Background: a hand latch on a folding drone arm pushes through a short steel rod. This part joins the rod to a pin on the arm and lets the rod's length be set.

Requirements, measured from the pin's axis:
- The pin is 5 mm, hardened and fixed in a fork; this part turns on it.
- The fork's slot is 8.2 mm wide and its floor lies 6.4 mm from the axis.
- The rod lies square to the pin. Its M5 thread starts 11.5 mm out, and its 6 mm shank begins at 25.5 mm. An M5 lock nut, 2.5 mm thick and 8 mm across flats, goes between.
- Push along the rod: 1250 N at most.
- Outdoor use, occasional adjustment, no upkeep of a coating.
- 400 a year.

Because it turns on a hard pin outdoors and should need no coating, the eye is made of 303 stainless, which also mills and taps easily. The outline and the reamed hole come from one side in one set-up, so they stay true to each other.

It is 8 mm thick, with 0.1 mm of play on each side in the fork. The pin then presses with 1250 / (5 × 8) = 31 MPa. The round end has a 5 mm radius and clears the fork's floor by 1.4 mm.

The tail ends 19 mm from the pin. That gives the rod 7.5 mm of thread, one and a half diameters, and leaves room for the nut and for adjustment. The tapped hole is 10 mm deep with some drill run-on, and about 4 mm of metal remains before the pin hole. The sides taper to 8 mm at the tail, the same as the nut.

CAD program (FreeCAD, mm):

```python
"""Link eye."""

import math

import FreeCAD as App
import Part
from FreeCAD import Vector

PITCH = {3: 0.5, 4: 0.7, 5: 0.8, 6.35: 25.4 / 36}


def polar(radius, angle):
    return radius * math.cos(math.radians(angle)), radius * math.sin(math.radians(angle))


PIN_PLAY = 0.03
EYE_M, EYE_D, EYE_W, EYE_L, EYE_TAP, EYE_TAPER = 5, 10, 8, 19, 10, 3
EYE_PIN = 5


def tapped(size, depth):
    """A blind thread from z = 0 down, with the tap drill's run-on."""
    down = Vector(0, 0, -1)
    thread = Part.makeCylinder(size / 2, depth, Vector(0, 0, 0), down)
    drill = Part.makeCylinder((size - PITCH[size]) / 2, depth + 3 * PITCH[size], Vector(0, 0, 0), down)
    return thread.fuse(drill).removeSplitter()


hole, (x, y) = tapped(EYE_M, EYE_TAP), polar(EYE_D / 2, 90 - EYE_TAPER)
end = y - (EYE_L - x) * math.tan(math.radians(EYE_TAPER))

z = -EYE_W / 2
sides = Part.makePolygon([Vector(x, -y, z), Vector(EYE_L, -end, z), Vector(EYE_L, end, z), Vector(x, y, z)])
arc = Part.Arc(Vector(x, y, z), Vector(-EYE_D / 2, 0, z), Vector(x, -y, z)).toShape()
eye = Part.Face(Part.Wire(sides.Edges + [arc])).extrude(Vector(0, 0, EYE_W))

pin = Part.makeCylinder((EYE_PIN + PIN_PLAY) / 2, EYE_W + 2, Vector(0, 0, z - 1))
hole.Placement = App.Placement(Vector(EYE_L, 0, 0), App.Rotation(Vector(0, 1, 0), 90))
eye = eye.cut(pin).cut(hole)

result = eye
Part.show(result)
```
